- Closes the cable channel of a robot's upper arm. Fitters take it off to reach the plugs.
- Datum: the flat joint face on the arm, with the lower joint axis as zero along the arm.
- Joint face outline: 74 mm wide with round ends of 37 mm radius, their centres at 0 and 330 mm.
- Ten M4 threads, 9 mm deep, at 31.5 mm either side of the middle, at −7, 79, 165, 251 and 337 mm along.
- Cable clamps stand 3.5 mm above the joint face and an air tube 4.1 mm, both within 12 mm of the middle line. The tie round the plugs stands 1 mm above it, up to 23 mm from the middle line.
- Trays and people knock against it; nothing may catch on it.
- 300 a year.

The contents stand above the joint, so a flat plate will not close it. I need a shallow lid with a raised middle, thick where the screws sit and thin elsewhere. A sand casting in A356 gives both thicknesses in one piece, and a pattern is cheap enough for 300 a year. Folded sheet would need welded corners round the two ends.

The cover is 404 mm long and rises 10 mm in the middle, falling to about 5 mm at the edge, so a tray slides off it. The roof is 4 mm thick in the middle and 3.5 mm at its thinnest, 13 mm to either side. Its underside is 6 mm above the joint, which clears the air tube by 1.9 mm.

A solid rim about 11 mm wide runs all round and carries the ten screws. These are low-head M4 × 10 (DIN 7984, head 2.8 mm high). Their heads sit in counterbores with 1.3 mm of metal below them, so they engage 8.7 mm in the arm. Only the joint face and the screw holes are machined.

The low heads and the deep counterbores are there because nothing may catch. Ordinary cap heads on 2.5 mm of metal would stand 1 mm out of the surface, and 1.3 mm at the four end screws. The low heads end 4.1 mm above the joint. The surface round them is lowest at the outer lips of the end counterbores, 4.7 mm above the joint, so the heads stay under it even where the sand casting comes out half a millimetre low. Those lips are only 0.8 mm thick, so the drilling jig centres the casting between its long sides.

CAD program (FreeCAD, mm):

```python
"""Arm cover. z runs along the arm from the lower joint axis; the joint face lies at y = -110, and the outside looks toward -y."""

import math
import FreeCAD as App
import Part
from FreeCAD import Vector

Y = Vector(0, 1, 0)
UPPER_ARM = 330
DRAFT = 1.2
STOCK = 2
COVER_WALL = 4
CLEARANCE = 4.5  # M4
COUNTERBORE = 7.6
ARM_OUTER = -110
ARM_CROWN = -120
ARM_END_R = 37
ARM_SCREW_X, ARM_SCREW_PITCH, ARM_SCREW_Y = 31.5, 86, -111.3  # y of the seats, deep enough to sink low heads (DIN 7984) under the surface


def outline(corners):
    """A face at z = 0 through corners (x, y) or (x, y, radius)."""
    points = [Vector(c[0], c[1], 0) for c in corners]
    turns = []
    for k, (corner, here) in enumerate(zip(corners, points)):
        if len(corner) < 3:
            turns.append((here,))
            continue
        back = (points[k - 1] - here).normalize()
        on = (points[(k + 1) % len(points)] - here).normalize()
        radius, half = corner[2], back.getAngle(on) / 2
        reach, crown = radius / math.tan(half), radius / math.sin(half) - radius
        turns.append((here + back * reach, here + (back + on).normalize() * crown, here + on * reach))
    edges = []
    for turn, following in zip(turns, turns[1:] + turns[:1]):
        if len(turn) == 3:
            edges.append(Part.Arc(*turn).toShape())
        edges.append(Part.LineSegment(turn[-1], following[0]).toShape())
    return Part.Face(Part.Wire(edges))


def slope(length):
    return length * math.tan(math.radians(DRAFT))


ARM_SCREWS = [(x, UPPER_ARM / 2 + k * ARM_SCREW_PITCH) for x in (-ARM_SCREW_X, ARM_SCREW_X) for k in range(-2, 3)]


def along_arm(half):
    """Half a section, run along the upper arm and round both its ends."""
    section = outline(half)
    top = Vector(0, 0, UPPER_ARM)
    side = section.extrude(top)
    other_side = side.mirror(Vector(0, 0, 0), Vector(1, 0, 0))
    lower_end = section.revolve(Vector(0, 0, 0), Y, 180)
    upper_end = section.translated(top).revolve(top, Y, -180)
    return side.multiFuse([other_side, lower_end, upper_end]).removeSplitter()


def arm_cover_body():
    return along_arm([
        (0, ARM_CROWN),
        (15, ARM_CROWN, 110),
        (ARM_END_R - slope(7), ARM_CROWN + 5, 3),
        (ARM_END_R - slope(STOCK), ARM_OUTER),
        (0, ARM_OUTER),
    ])


def arm_cover_core():
    joint, r, roof = ARM_OUTER + STOCK, ARM_END_R - 11, ARM_CROWN + COVER_WALL
    return along_arm([(0, roof), (13, roof), (r - 1, roof + 2, 3), (r, joint), (0, joint)])


cover = arm_cover_body().cut(arm_cover_core())

# Cover screws
for x, z in ARM_SCREWS:
    seat = Vector(x, ARM_SCREW_Y, z)
    cover = cover.cut(Part.makeCylinder(COUNTERBORE / 2, 8, seat, -Y))
    cover = cover.cut(Part.makeCylinder(CLEARANCE / 2, ARM_OUTER - ARM_SCREW_Y + 1, seat, Y))

result = cover
Part.show(result)
```
